Above the battery and wheels of an indoor robot lies one carrier for most of its control gear, about 4 kg. Datum: middle of the robot at the drive axle; x left, y rearward, z from the floor.

- It rests at z 182 on two side frames whose flanges run from x ±82 to ±114 and y -108 to 186, with M4 threads at x ±107, y 50 and 84. The controller's screws, at y -77 and 23, go through into the same frames.
- Mounting rails, M4: at x -157, y -33 and 67; x 157, y -14 and 86; x ±50, y 138.
- Circuit boards on M3 standoffs: x 117.5 and 198.5, y -97.5 and -36.5; x -183.5 and -136.5, y -96.5 and -55.5.
- 32 mm grommets at x ±135, y 122.
- The tyres rise to z 177 under its edges.
- Posts stand at x ±217. A stop button's mount, its inner face at x ±209.5 from z 188 up, leans inward here under a 150 N blow.
- 100 a year.

The gear hangs out almost 100 mm beyond the frames on both sides, over the wheels, where only 5 mm are free below. Stiffness must therefore come from above. I fold a tray from 2 mm 5052 with four lips 15 mm high, all bent up, and powder coat it.

It is 418 mm wide, so its side lips stand at x ±209, right behind the stop buttons' mounts, and take their push edge-on to the floor sheet. From y -108 to 186 it covers the length of the frames' flanges. The corners stay open: nothing has to be watertight, and no welding is needed.

Rails are screwed into clinch nuts, and the boards stand on clinched standoffs, so a technician can change a device from above without holding a nut under the tray. The holes for the controller and the frame screws are plain 4.5 mm clearance, which puts the controller's weight straight onto the frames.

The model, in build123d:

```python
"""Electronics tray. x and y as in the robot; z = 0 is the underside, 182 above the floor."""

import math
from build123d import *

FRAME_FRONT = -108
FRAME_SCREW_X = 107
TRAY_T = 2
TRAY_LIP = 15
TRAY_HALF, TRAY_REAR = 209, 186
TRAY_SCREW_Y = (50, 84)
CONTROLLER_Y = -27
CONTROLLER_SCREW_Y = 50
DIN_SCREW = 50
DIN_RAILS = {(-157, 17, 90): ("logic fuse", "top fuse", "main fuse", "charge fuse", "charge relay", "relay"),
             (157, 36, -90): ("minus", "plus", "contactor"), (0, 138, 0): ("logic supply", "lamp supply")}  # x, y and turn: its devices in their order
BOARD_INSET = 4.5
SONAR_BOARD, SONAR_BOARD_AT = (70, 90), (158, -67)  # it lies crosswise
LIGHT_BOARD, LIGHT_BOARD_AT = (56, 50), (-160, -76)
GROMMET_HOLE = 32
TRAY_GROMMET = (135, 122)
CLEAR = {3: 3.4, 4: 4.5, 5: 5.5, 6: 6.6, 8: 9}
CLINCH_HOLE = {4: 5.4, 5: 6.4}
STANDOFF_D = {3: 4.2, 4: 7.1}
X, Y, Z = Vector(1, 0, 0), Vector(0, 1, 0), Vector(0, 0, 1)
LOW = (Align.CENTER, Align.CENTER, Align.MIN)
SIDES = (1, -1)
TRAY_Y = (FRAME_FRONT, TRAY_REAR)


def sin(degrees):
    return math.sin(math.radians(degrees))


def cos(degrees):
    return math.cos(math.radians(degrees))


def four(dx, dy, x=0, y=0):
    """The corners of a rectangular pattern about x, y."""
    return [(x + s * dx, y + t * dy) for s in SIDES for t in SIDES]


def pair(dx, ys):
    """Points on both sides of the centre line, the left ones first."""
    return [(s * dx, y) for s in SIDES for y in ys]


def board_holes(size, x=0, y=0):
    return four(size[0] / 2 - BOARD_INSET, size[1] / 2 - BOARD_INSET, x, y)


TRAY_SCREWS = pair(FRAME_SCREW_X, TRAY_SCREW_Y)
CONTROLLER_SCREWS = four(FRAME_SCREW_X, CONTROLLER_SCREW_Y, y=CONTROLLER_Y)
DIN_SCREWS = [(x + s * DIN_SCREW * cos(turn), y + s * DIN_SCREW * sin(turn)) for x, y, turn in DIN_RAILS for s in SIDES]
BOARD_SCREWS = board_holes(SONAR_BOARD[::-1], *SONAR_BOARD_AT) + board_holes(LIGHT_BOARD, *LIGHT_BOARD_AT)
TRAY_GROMMETS = pair(TRAY_GROMMET[0], TRAY_GROMMET[1:])


def folded(t, r, *path):
    """The section of a sheet t thick that is bent at the inner radius r along the middle line path."""
    with BuildSketch() as section:
        with BuildLine():
            FilletPolyline(*path, radius=r + t / 2)
        trace(line_width=t)
    return section.sketch


def flange(a, b, out, up, t, r, height):
    """A square flange whose outer corner runs from a to b: the sheet arrives along out and is bent toward up."""
    a, b = Vector(a), Vector(b)
    section = Plane(a, x_dir=out, z_dir=out.cross(up)) * folded(t, r, (-r - t - 1, t / 2), (-t / 2, t / 2), (-t / 2, height))
    with BuildPart() as lip:
        extrude(section, (b - a).length, dir=(b - a).normalized())
    return lip.part


def pan(half, front, rear, t, height):
    """An open tray with four flanges bent up, and open corners."""
    flat = 2 * t
    notch = flat + t
    with BuildPart() as tray:
        with Locations((0, (front + rear) / 2, 0)):
            Box(2 * (half - flat), rear - front - 2 * notch, t, align=LOW)
            Box(2 * (half - notch), rear - front - 2 * flat, t, align=LOW)
        for s, y in zip(SIDES, (rear, front)):
            add(flange((s * half, front + notch, 0), (s * half, rear - notch, 0), X * s, Z, t, t, height))
            add(flange((notch - half, y, 0), (half - notch, y, 0), Y * s, Z, t, t, height))
    return tray.part


with BuildPart() as tray:
    add(pan(TRAY_HALF, *TRAY_Y, TRAY_T, TRAY_LIP))
    for places, d in ((TRAY_SCREWS + CONTROLLER_SCREWS, CLEAR[4]), (DIN_SCREWS, CLINCH_HOLE[4]), (BOARD_SCREWS, STANDOFF_D[3]), (TRAY_GROMMETS, GROMMET_HOLE)):
        with Locations(places):
            Hole(d / 2)

result = tray.part
```
